- Open serving tray on a robot, for 10 kg of plates and glasses.
- Datum: robot axis and the underside of a metal carrier; y to the back.
- The carrier's bars are 9 mm thick: two 40 mm wide along x ±42; one 40 mm wide across y 0, out to x ±240; two 25 mm wide (40 mm between the first two) across y −130 and 145, out to x ±180. The first two run from y −185 back into the rear column; ledges under their front ends, with their tops at the datum, reach into the front column.
- Fixing holes in it, 11 mm wide: x ±228, y 0; x ±168, y −130 and 145. M4 screws with 15 mm washers come from below.
- Columns stand at y −205 and 212. Stay within a radius of 255 mm.
- A light strip 4 mm high and 5 mm deep sits under each side edge, 35° each way.
- 100 N down on an edge. No liquid may pass through the floor.
- Moulds without moving cores; 4,500 a year.

To keep the floor free of holes, all fixings stay underneath. Six bosses hang from the floor into the carrier's holes and hold brass inserts, and the floor runs on unbroken above them. Each boss is 8.5 mm wide at its tip in an 11 mm hole, so shrinkage over the 456 mm between the outer pair does no harm. The wide washers seat on the inserts and lap the carrier, which keeps the tray down.

ABS is moulded in a mould parted at the tray's waist, with walls leaning 2° both ways. The 3 mm floor rests on the bars at 9 mm, so the carrier takes the weight. Between the bars, ribs 5 mm deep run out to the rim, 2 mm clear of the metal.

The plan is 502 mm wide and 388 mm long, cut flat before the columns. The edge hangs down to hide the carrier and is recessed for the lights. A rim stands 9 mm above the floor and is left out at both rear corners.

The model, in FreeCAD:

```python
"""Tray. Its floor has no hole: it lies on the carrier, and is screwed from below into brass inserts."""

import math
import FreeCAD as App
import Part
from FreeCAD import Vector

WALL = 3
RIB = 1.8
DRAFT = 0.6  # bosses, ribs and cut edges
TRAY_R = 251
TRAY_Y = (-190, 198)
TRAY_CORNER = 60
TRAY_FLOOR = 12
TRAY_RIM = 21
TRAY_GAP = (125, 28)  # the rim is left out beyond this x and y
TRAY_LIGHT = (35, 4)  # degrees each way from the side, height
TRAY_RIBS, RIB_CLEAR = ((110, 160), (-68, 76)), 2  # between the carrier's bars
TRAY_BOSS = 8.5
UPRIGHT = (40, 20)  # the columns' profile, as wide as the long bars
UPRIGHT_X = 42
COLUMN_HALF = UPRIGHT_X + UPRIGHT[0] / 2
BEAM = (40, 9)
WING_REACH = 240
OUTRIGGER_W, OUTRIGGER_REACH, OUTRIGGER_Y = 25, 180, (-130, 145)  # they carry the tray's corners
BAR_END = 12  # from the tip of a wing or outrigger to its hole
SIDES = (-1, 1)
SKY = Vector(0, 0, 1)


def tan(degrees):
    return math.tan(math.radians(degrees))


def outline(*points):
    """A flat face through points."""
    return Part.Face(Part.makePolygon([*points, points[0]]))


def rib(a, b, root, height, thick=RIB):
    """A drafted rib between two points of the plan, hanging from z = root."""
    start = Vector(*a, root)
    run = Vector(*b, root) - start
    side = SKY.cross(run).normalize()
    tip = thick / 2 - height * tan(DRAFT)
    corners = ((thick / 2, 1), (tip, -height), (-tip, -height), (-thick / 2, 1))
    return outline(*[start + side * u + SKY * v for u, v in corners]).extrude(run)


def tray_plan(inset=0, z=0):
    """The tray's outline at a height: a circle cut off at the front and back, with round corners."""
    front, back = TRAY_Y
    radius = TRAY_CORNER - inset
    reach = TRAY_R - TRAY_CORNER  # from the middle to the centres of the corners
    front_y, back_y = front + TRAY_CORNER, back - TRAY_CORNER
    front_x, back_x = math.sqrt(reach**2 - front_y**2), math.sqrt(reach**2 - back_y**2)
    front_a = math.degrees(math.atan2(front_y, front_x))
    back_a = math.degrees(math.atan2(back_y, back_x))

    def arc(x, y, r, start, end):
        return Part.makeCircle(r, Vector(x, y, z), SKY, start, end)

    return Part.Wire([
        arc(0, 0, TRAY_R - inset, front_a, back_a),
        arc(back_x, back_y, radius, back_a, 90),
        Part.makeLine(Vector(back_x, back - inset, z), Vector(-back_x, back - inset, z)),
        arc(-back_x, back_y, radius, 90, 180 - back_a),
        arc(0, 0, TRAY_R - inset, 180 - back_a, 180 - front_a),
        arc(-front_x, front_y, radius, 180 - front_a, 270),
        Part.makeLine(Vector(-front_x, front + inset, z), Vector(front_x, front + inset, z)),
        arc(front_x, front_y, radius, 270, 360 + front_a),
    ])


def prism(inset, start, end, taper, round_end=0):
    """The tray's plan drawn from one height to another, narrowing by taper, with a rounded far edge."""
    far = inset + abs(end - start) * tan(taper)
    body = Part.makeLoft([tray_plan(inset, start), tray_plan(far, end)], True, True)
    if round_end:
        body = body.makeFillet(round_end, [e for e in body.Edges if abs(e.CenterOfMass.z - end) < 1e-3])
    return body


def tray_gap(side):
    """The room over the floor where the rim is left out; it narrows downwards."""
    x, y = TRAY_GAP
    top = TRAY_RIM + 1

    def section(inset, z):
        near_x, near_y, far = x + inset, y + inset, 300 - inset
        corners = ((near_x, near_y), (far, near_y), (far, far), (near_x, far), (near_x, near_y))
        return Part.makePolygon([Vector(side * u, v, z) for u, v in corners])

    return Part.makeLoft([section(0, top), section((top - TRAY_FLOOR) * tan(15), TRAY_FLOOR)], True, True)


def tray_light_room(side, outer, inner, low, high, spare=0):
    half = TRAY_LIGHT[0] + spare
    face = outline(Vector(inner, 0, low), Vector(outer, 0, low), Vector(outer, 0, high), Vector(inner, 0, high))
    face.rotate(Vector(), SKY, 90 - 90 * side - half)
    return face.revolve(Vector(), SKY, 2 * half)


def tray_notch(side):
    x, low, high = side * UPRIGHT_X, BEAM[0] / 2 + 4, BEAM[0] / 2 + 3
    top = TRAY_FLOOR - WALL
    face = outline(Vector(x - low, 0, -1), Vector(x + low, 0, -1), Vector(x + high, 0, top), Vector(x - high, 0, top))
    body = face.extrude(Vector(0, TRAY_R, 0))
    return body.makeFillet(2, [e for e in body.Edges if abs(e.CenterOfMass.z - top) < 1e-3 and e.Length > 200])


TRAY_SCREWS = [(s * (reach - BAR_END), y) for s in SIDES for reach, y in ((WING_REACH, 0), *[(OUTRIGGER_REACH, v) for v in OUTRIGGER_Y])]


def tray_ribs(side):
    """They span the bays of the carrier, and run out from it to the rim."""
    (along, crosswise), (front, back), under = TRAY_RIBS, OUTRIGGER_Y, TRAY_FLOOR - WALL
    wing, outrigger = BEAM[0] / 2 + RIB_CLEAR, OUTRIGGER_W / 2 + RIB_CLEAR
    bays = ((-TRAY_R, front - outrigger), (front + outrigger, -wing), (wing, back - outrigger), (back + outrigger, TRAY_R))
    ribs = [rib((side * (COLUMN_HALF + RIB_CLEAR), v), (side * TRAY_R, v), under, 5) for v in crosswise]
    ribs += [rib((side * u, a), (side * u, b), under, 5) for u in along for a, b in bays]
    room = Part.Face(tray_plan(1.5)).extrude(Vector(0, 0, TRAY_FLOOR))
    return [r.common(room) for r in ribs]


under, waist, lean = TRAY_FLOOR - WALL, TRAY_FLOOR - WALL + 0.5, 2
tray = prism(0, waist, TRAY_RIM, lean, 1).fuse(prism(0, waist, 0, lean)).removeSplitter()
tray = tray.cut(prism(WALL, TRAY_RIM, TRAY_FLOOR, lean, 1.5))
tray = tray.cut(prism(WALL - 0.5, 0, under, lean, 1))
for s in SIDES:
    tray = tray.cut(tray_gap(s))
    tray = tray.cut(tray_light_room(s, TRAY_R + 2, TRAY_R - 6, -1, TRAY_LIGHT[1], 0.3))
    tray = tray.cut(tray_notch(s))  # for a beam's rear end
tray = tray.removeSplitter()

ribs = [r for s in SIDES for r in tray_ribs(s)]
boss_height = under + 1
bosses = [Part.makeCone(TRAY_BOSS / 2, TRAY_BOSS / 2 + boss_height * tan(DRAFT), boss_height, Vector(u, v, 0)) for u, v in TRAY_SCREWS]
tray = tray.multiFuse(ribs + bosses).removeSplitter()
for u, v in TRAY_SCREWS:
    tray = tray.cut(Part.makeCylinder(5 / 2, under, Vector(u, v, 0)))

result = tray.removeSplitter()
Part.show(result)
```
